- Lower of two equal-thickness heel springs in a prosthetic foot. They share 1,300 N at each heel strike, acting at x 38. The upper one ends at x 26.
- Datum: on the ankle adapter's upright axis, 3.7 mm above its top rim; x back, z up (mm).
- Clamp: the adapter's face falls forward at 47° from x 18, z −16. This leaf's upper face lies parallel, 12.6 mm below it. Two M6 screws sit 27 mm down that slope, 23 mm apart.
- The forefoot springs run on forward above it, so it must turn back to the heel.
- Tail: slopes down to the back at 11°, underside at z −124.4 under the load. A thin sole strip is bolted below with M5 at x 33 and 44.
- A rubber foot shell grips the tail at 40 mm width and snaps over its end at x 56.
- Damp shoes, millions of steps. 1,500 a year.

The leaf leaves the clamp forward, bends through a wide C and returns to the heel. The load lies 51 mm behind the front of that bend. With half the load, 650 N × 51 mm on a section of 40 × 3.04 mm (61.6 mm³) gives 540 MPa. The shares aren't equal, though, because this leaf's tail bears up on the upper spring's tip. Alone, this leaf would rise 7.2 mm at x 26. Each 1,000 N between the two presses it back 4.0 mm and lifts the upper one 2.8 mm, so they settle at about 1,050 N. The upper spring's bend then sees the higher stress, and this one is left with 1,300 N × 51 mm − 1,050 N × 39 mm = 25,350 N mm, about 410 MPa. A gap of 1 mm at that tip after rolling would make it about 500 MPa. That calls for spring steel, laser-cut flat and then rolled. Its edges are rounded and it is peened, because fatigue would start at a raw cut edge. Paint keeps off the damp.

The bend has an outer radius of 38 mm, over eleven thicknesses inside, which rolls without trouble. Width stays at the full 40 mm through the bend and the tail, where the moment and the shell need it, and tapers to 36 mm at the clamped end.

A 17 mm hole near that end saves weight where the leaf carries least. Two 6.6 mm holes take the clamp screws and two of 5.5 mm the sole strip's.

The part in FreeCAD (millimetres):

```python
"""Outer heel leaf."""

import math
import FreeCAD as App
import Part
from FreeCAD import Vector

M6_CLEAR = 6.6
LEAF_W, LEAF_ANGLE, LEAF_START, LEAF_BOLT, LEAF_BOLT_Y, LEAF_CORNER = 40, 47, (18, -16), 27, 11.5, 2.5
FORE_T = 4.76
HEEL_T = 3.04
LEAF_GAP = 1.52
HEEL_WIDTHS = [(LEAF_W, LEAF_W, 36), (18, LEAF_W, 36)]
LEAF_WINDOW_D = 17
LEAF_WINDOW_AT = 12.5
HEEL_BEND, HEEL_R, HEEL_SLOPE, HEEL_ENDS = 44.6, (38, 34.5), 11, (56, 26)  # outer and inner leaf
HEEL_BOLTS = (33, 44)
M5_CLEAR = 5.5


def sind(a):
    return math.sin(math.radians(a))


def cosd(a):
    return math.cos(math.radians(a))


def tand(a):
    return math.tan(math.radians(a))


SIDES = (-1, 1)  # outer, inner


def on_leaves(along, deep):
    """A point of the clamped stack of leaves: along from its upper end, deep from its top face."""
    return (LEAF_START[0] - along * cosd(LEAF_ANGLE) + deep * sind(LEAF_ANGLE), LEAF_START[1] - along * sind(LEAF_ANGLE) - deep * cosd(LEAF_ANGLE))


FORE_DEEP = [k * (FORE_T + LEAF_GAP) for k in range(3)]  # the leaves stand apart in the clamp, and touch only at their tips
HEEL_DEEP = [FORE_DEEP[2] + k * (HEEL_T + LEAF_GAP) for k in range(2)]
STACK_T = HEEL_DEEP[1] + HEEL_T
HEEL_CENTRE = on_leaves(HEEL_BEND, HEEL_DEEP[0] + HEEL_R[0])
# x runs down along the leaves, z runs deeper into the stack
LEAF_PLANE = App.Placement(Vector(LEAF_START[0], 0, LEAF_START[1]), App.Rotation(Vector(0, 1, 0), 180 - LEAF_ANGLE))
BOLT_HOLES = [(LEAF_BOLT, way * LEAF_BOLT_Y, M6_CLEAR) for way in SIDES]
CLAMP_HOLES = [*BOLT_HOLES, (LEAF_WINDOW_AT, 0, LEAF_WINDOW_D)]


def heel_line(x):
    """The height of the outer heel leaf's underside along its tail."""
    return HEEL_CENTRE[1] - HEEL_R[0] / cosd(HEEL_SLOPE) - (x - HEEL_CENTRE[0]) * tand(HEEL_SLOPE)


def straight(x0, x1, w0, w1, z, end):
    """A straight of the leaf, lying flat along x, with its corners rounded at x = end."""
    points = [Vector(x0, -w0 / 2, z), Vector(x1, -w1 / 2, z), Vector(x1, w1 / 2, z), Vector(x0, w0 / 2, z)]
    plate = Part.Face(Part.makePolygon(points + points[:1])).extrude(Vector(0, 0, thickness))
    corners = [e for e in plate.Edges if abs(e.CenterOfMass.x - end) < 1e-3 and abs(e.Length - thickness) < 1e-3]
    return plate.makeFillet(LEAF_CORNER, corners)


def on_bend(radius, angle):
    """A point on one edge of the bend's side face."""
    return Vector(HEEL_CENTRE[0] + radius * cosd(angle), -widths[1] / 2, HEEL_CENTRE[1] + radius * sind(angle))


thickness = HEEL_T
widths = HEEL_WIDTHS[0]

# Tail
tail_x = HEEL_CENTRE[0] - HEEL_R[0] * sind(HEEL_SLOPE)
tail_length = (HEEL_ENDS[0] - tail_x) / cosd(HEEL_SLOPE)
tail_plane = App.Placement(Vector(tail_x, 0, heel_line(tail_x)), App.Rotation(Vector(0, 1, 0), HEEL_SLOPE))
tail = straight(0, tail_length, widths[1], widths[0], 0, tail_length).transformed(tail_plane.toMatrix())

# Bend
outer, inner = HEEL_R[0], HEEL_R[0] - thickness
start, end = 90 + LEAF_ANGLE, 270 - HEEL_SLOPE
middle = (start + end) / 2
bend = Part.Face(Part.Wire([
    Part.Arc(on_bend(outer, start), on_bend(outer, middle), on_bend(outer, end)).toShape(),
    Part.LineSegment(on_bend(outer, end), on_bend(inner, end)).toShape(),
    Part.Arc(on_bend(inner, end), on_bend(inner, middle), on_bend(inner, start)).toShape(),
    Part.LineSegment(on_bend(inner, start), on_bend(outer, start)).toShape(),
])).extrude(Vector(0, widths[1], 0))

# Clamped end
clamped = straight(1, HEEL_BEND, widths[2], widths[1], HEEL_DEEP[0], 1).transformed(LEAF_PLANE.toMatrix())

part = bend.multiFuse([tail, clamped]).removeSplitter()

holes = []
for x, y, d in CLAMP_HOLES:
    hole = Part.makeCylinder(d / 2, STACK_T + 1, Vector(x, y, 0))
    holes.append(hole.transformed(LEAF_PLANE.toMatrix()))

up = Vector(sind(HEEL_SLOPE), 0, cosd(HEEL_SLOPE))
tie_length = 2 * FORE_T + 1
for x in HEEL_BOLTS:
    holes.append(Part.makeCylinder(M5_CLEAR / 2, tie_length, Vector(x, 0, heel_line(x)) - up * (tie_length / 2), up))

result = part.cut(holes)
Part.show(result)
```
